Welding current leaves a turning table through sprung copper-graphite shoes. Each needs a holder that guides it and insulates it from the steel deck. Heights are from the deck's underside.

- The deck is 20 mm thick, with a hole of 38.5 mm and two M6 threads 26 mm to each side of it, open below.
- The turning gear's underside, on which the shoe rubs, is at 29 mm.
- The shoe is 30 mm in diameter and 28 mm long, with an M10 stem below for the cable. It must be able to sink 5 mm, and rises 10 mm as it wears.
- A spring of 24 mm outside diameter presses it up; it is 33 mm long when fitted, under a new shoe.
- 300 A a shoe, welding voltage, warm surroundings, metal dust.
- 80 a year.

The holder must insulate, stay stiff when warm and keep a sliding bore. Phenolic laminate does all three and turns well from rod; a mould would not pay for 80 a year.

The body is 38 mm in diameter and passes up through the deck to 24 mm, 5 mm below the gear. An 8 mm flange of 66 mm lies against the deck from below, with two 6.6 mm holes for M6 screws, so the holder comes out downward.

The bore is 30.5 mm, which leaves a wall of 3.75 mm between shoe and deck. It guides 23 mm of a new shoe, and 13 mm of a worn one. At -4 mm it steps down to 25 mm: the step stops the shoe after 5 mm, and the narrower pocket holds the spring. The pocket's floor at -32 mm gives the spring its 33 mm. An 11 mm hole through the 8 mm floor passes the stem.

CAD program (CadQuery, mm):

```python
"""Shoe holder. Guides a current shoe, and insulates it from the deck"""

import cadquery as cq

FACE_Z = 147  # tilt axis to table face
SIDES = (-1, 1)  # near, far
LEAD = 1  # lead-in of seats and shaft ends
CLEAR = {4: 4.5, 5: 5.5, 6: 6.6, 8: 9, 10: 11, 12: 13.5}
DECK_T, DECK_TOP = 20, 74
DECK_Z = DECK_TOP - DECK_T
GEAR_T = 39.5
SHOE_D = 30
SHOE_L = 28
SHOE_PLAY = 0.5
SHOE_TRAVEL = 5
HOLDER_D, HOLDER_FLANGE, HOLDER_T, HOLDER_UP, HOLDER_DOWN, HOLDER_SCREW = 38, 66, 8, 24, 40, 26
SPRING_POCKET = 25
FACE_T = 24.5
GEAR_Z = FACE_Z - FACE_T - GEAR_T
HOLDER_STOP = GEAR_Z - SHOE_L - SHOE_TRAVEL - DECK_Z


def turned(corners):
    """Turned piece, from the corners (diameter, z) of its outline."""
    return (
        cq.Workplane("XZ")
        .polyline([(d / 2, z) for d, z in corners])
        .close()
        .revolve(360, (0, 0), (0, 1))
    )


bore, floor = SHOE_D + SHOE_PLAY, HOLDER_T - HOLDER_DOWN
part = turned([
    (CLEAR[10], -HOLDER_DOWN), (HOLDER_D, -HOLDER_DOWN), (HOLDER_D, -HOLDER_T), (HOLDER_FLANGE, -HOLDER_T), (HOLDER_FLANGE, 0), (HOLDER_D, 0),
    (HOLDER_D, HOLDER_UP), (bore, HOLDER_UP), (bore, HOLDER_STOP), (SPRING_POCKET, HOLDER_STOP), (SPRING_POCKET, floor), (CLEAR[10], floor)])
part = part.faces(">Z").edges(cq.selectors.RadiusNthSelector(-1)).chamfer(LEAD)
part = part.faces(">Z").edges(cq.selectors.RadiusNthSelector(0)).chamfer(LEAD / 2)

screws = (
    cq.Workplane("XY")
    .pushPoints([(0, s * HOLDER_SCREW) for s in SIDES])
    .circle(CLEAR[6] / 2)
    .extrude(HOLDER_T, both=True)
)

result = part.cut(screws)
```
